- Sets the preload of a robot's elbow, which turns on two taper roller bearings set back to back.
- It lies between a bearing's inner ring and the shoulder of the pin that carries it.
- Bearing bore and pin seat: 30 mm. Pin shoulder: 40 mm across, with a 1 mm lead-in that leaves a flat 38 mm across. A seal's lip runs on the shoulder right beside this piece.
- Nominal gap 0.5 mm; the true gap is measured at each assembly.
- Thrust: about 2 kN of preload, more while the arm moves. No sliding.
- Greased, behind the seal.
- 1,600 fitted a year.

Castings and bearings vary, so this gap can't be held by machining alone. A thin ring picked by thickness takes up the difference, and fitters need only a small stock of steps round the nominal 0.5 mm.

Rolled spring steel strip comes flat and even in thickness, which is what counts here. A laser cuts the ring without touching its faces.

The bore is 30.4 mm, 0.2 mm free all round on the pin. The outside is 39 mm, half a millimetre inside the 40 mm shoulder, so the ring can't reach the seal's lip.

The shoulder's flat ends at 38 mm, so the ring bears on the pin over π/4 × (38² − 30.4²) = 408 mm². The preload of 2 kN makes 5 MPa there, so even several times that won't make it settle.

CAD program (build123d, mm):

```python
"""Elbow shim."""

from typing import NamedTuple
from build123d import *

class Ring(NamedTuple):
    """A bearing, seal or washer."""
    bore: float
    outside: float
    width: float


FLOOR = Location()
OVER = Rot(180, 0, 0)
ELBOW_SHIM = Ring(30.4, 39, 0.5)


def disc(diameter, centre=(0, 0)):
    with BuildSketch() as sketch:
        with Locations(tuple(centre)):
            Circle(diameter / 2)
    return sketch.face()


def block(outline, start, end, draft=0, edge=0):
    """The outline drawn from z = start to end, narrowing by the draft, with its far edge rounded."""
    face = outline if end > start else outline.mirror(Plane.XZ)
    with BuildPart() as drawn:
        extrude(face if face.normal_at().Z > 0 else -face, abs(end - start), taper=draft)
        if edge:
            fillet(drawn.faces().sort_by(Axis.Z)[-1].edges(), edge)
    return Pos(0, 0, start) * (FLOOR if end > start else OVER) * drawn.part


def pad(outline, start, end, draft=0, edge=0, on=FLOOR):
    add(on * block(outline, start, end, draft, edge))


size = ELBOW_SHIM

with BuildPart() as ring:
    pad(disc(size.outside) - disc(size.bore), 0, size.width)

result = ring.part
```
